A folding drone arm must click into place when folded and when open. This spring does the clicking.

Take the hinge axis as datum. The arm's plastic eye has a radius of 6.4 mm and two notches of 1.8 mm radius, whose floors lie 5.85 mm from the axis. The spring sits across the body side of the eye. Its seats are two flat faces, 7.33 mm from the axis, from 9.6 mm out to 10.95 mm on each side of the middle. A pin closes the seat from above and leaves a height of 3.7 mm.

The spring should still press when it lies in a notch, and a hand must be able to push the arm out. Together with friction elsewhere, the hinge is to hold 0.15 N m. Expect a thousand or more swings, with some damp. Four go in each drone, so 400,000 a year.

Each leaf is a strip of stainless spring steel 301, 0.4 mm thick, lying on its two seats like a small bridge. The strip is bought at the finished width of 3.6 mm, so the multi-slide only crops and bends it. At 400,000 a year that leaves hardly any scrap.

A nose in the middle stands 1.78 mm off the leaf's back, with flanks at 38°. Free, its tip would lie 5.55 mm from the axis, so in a notch it is still sprung by at least 0.3 mm, and on the eye's rim by 0.85 mm. Over a span of 19.2 mm the strip gives about 25 N/mm, so it presses with at least 7 N in the notch and about 21 N on the rim.

On the rim the bending stress is 21 × 19.2 / 4 / 0.096 ≈ 1,050 MPa. Only hard-rolled spring strip bears that, and the life and the holding torque need a test. Ends at 10.8 mm leave 0.15 mm of play in the seats.

The model, in FreeCAD:

```python
"""Detent leaf. Its back lies on y = 0, and its nose points to +y."""

import FreeCAD as App
import Part
from FreeCAD import Vector
from math import cos, radians, tan

LEAF_T = 0.4
LEAF_W = 3.6
LEAF_HALF = 10.8
LEAF_BEND_R = 1.6
LEAF_ANGLE = 38
LEAF_FLANK = 1
LEAF_FOOT = ((LEAF_BEND_R + LEAF_T / 2) * (tan(radians(LEAF_ANGLE / 2)) + tan(radians(LEAF_ANGLE))) + LEAF_FLANK) * cos(radians(LEAF_ANGLE))  # half the width of its nose


def across(half):
    """A half section in a >= 0, closed by its mirror image."""
    return half + [(-c[0], *c[1:]) for c in half[::-1] if c[0]]


def outline(corners):
    """The closed wire through rounded corners."""
    spots = [Vector(c[0], c[1], 0) for c in corners]
    turns = []
    for k, spot in enumerate(spots):
        a = (spot - spots[k - 1]).normalize()
        b = (spots[(k + 1) % len(spots)] - spot).normalize()
        turn = a.getAngle(b)
        r = corners[k][2] if len(corners[k]) > 2 else 0
        run = r * tan(turn / 2)
        middle = spot + (b - a).normalize() * (r / cos(turn / 2) - r) if r else None
        turns.append((spot - a * run, middle, spot + b * run))
    edges = []
    for (start, middle, end), following in zip(turns, turns[1:] + turns[:1]):
        if middle is not None:
            edges.append(Part.Arc(start, middle, end).toShape())
        edges.append(Part.LineSegment(end, following[0]).toShape())
    return Part.Wire(edges)


turn, inner, outer = radians(LEAF_ANGLE), LEAF_BEND_R, LEAF_BEND_R + LEAF_T
peak, shift, rise = LEAF_FOOT * tan(turn) + LEAF_T / 2, LEAF_T / 2 * tan(turn / 2), LEAF_T / 2 / cos(turn)
half = [(0, peak - rise, inner), (LEAF_FOOT - shift, 0, outer), (LEAF_HALF, 0), (LEAF_HALF, LEAF_T), (LEAF_FOOT + shift, LEAF_T, inner), (0, peak + rise, outer)]
leaf = Part.Face(outline(across(half))).extrude(Vector(0, 0, LEAF_W))

result = leaf
Part.show(result)
```
